Standing upright in a spectrophotometer, a 13 x 100 mm glass vial, whose base has an edge radius of 2 mm, is turned once in 10 s by friction alone while its barcode is read and light passes through it. In heights above the face of the geared motor below, the 5 mm shaft has two flats 3 mm apart from 4 mm to its end at 10 mm, the vial's base must stand at 12 mm, and a fixed collar round the shaft, 10 mm outside and 7.6 mm inside, rises from a tray's floor at 4.5 mm to 9.4 mm. The part is put in from above through a bore that narrows to 13.3 mm, and must keep spilled water or 70% ethanol away from the shaft; 3,000 a year are to be made.

This small piece centres the vial, drives it and acts as an umbrella over the motor. It is injection moulded in acetal, which withstands water and ethanol and is tough enough for a press fit.

The top is a dish 1.2 mm deep with a conical side, 12.05 mm wide at the rim. The vial's 2 mm edge radius rests on the cone, which holds its base at 12 mm, 0.6 mm clear of the dish's floor, so the glass centres itself and its weight gives the friction.

The socket is 0.05 mm smaller than the shaft and its flats, and grips over 5.5 mm. It is closed at the top: 1.4 mm of plastic separates the shaft's end from the wet dish.

A skirt 10.9 mm inside hangs 2.4 mm below the collar's top, with about 0.45 mm of air, so liquid runs off outside the collar. The stem is 7 mm thick and turns freely within it. At 12.9 mm the outside passes the 13.3 mm bore.

The model, in FreeCAD:

```python
"""Vial cup. Its origin lies in the motor's face. It passes the vial's bore, and its skirt overhangs the drip tray's collar."""

import FreeCAD as App
import Part
from FreeCAD import Vector
from math import radians, tan

VIAL_Z = 58
BENCH_Z = 49
BENCH_T = 3
BASE_Z = BENCH_Z - BENCH_T


def pin(d, z0, z1, draft):
    """Round boss or hole, d across at z0; it narrows toward z1."""
    h = abs(z1 - z0)
    return Part.makeCone(d / 2, d / 2 - h * tan(radians(draft)), h, Vector(0, 0, z0), Vector(0, 0, z1 - z0))


def shaft_socket(play):
    """Takes the two flats of a geared stepper's shaft."""
    w = 3 + play
    shaft = Part.makeCylinder((5 + play) / 2, 6, Vector(0, 0, 4))
    return shaft.common(Part.makeBox(6, w, 6, Vector(-3, -w / 2, 4)))


floor = VIAL_Z - BASE_Z
part = pin(12.9, floor + 0.6, floor - 5, 0.5)
part = part.cut(pin(10.9, floor - 5, floor - 1.8, 1))
part = part.cut(pin(12.05, floor + 0.6, floor - 0.6, 60))
part = part.fuse(pin(7, floor - 1.8, 4.5, 0.5)).removeSplitter()
part = part.cut(shaft_socket(-0.05))

result = part
Part.show(result)
```
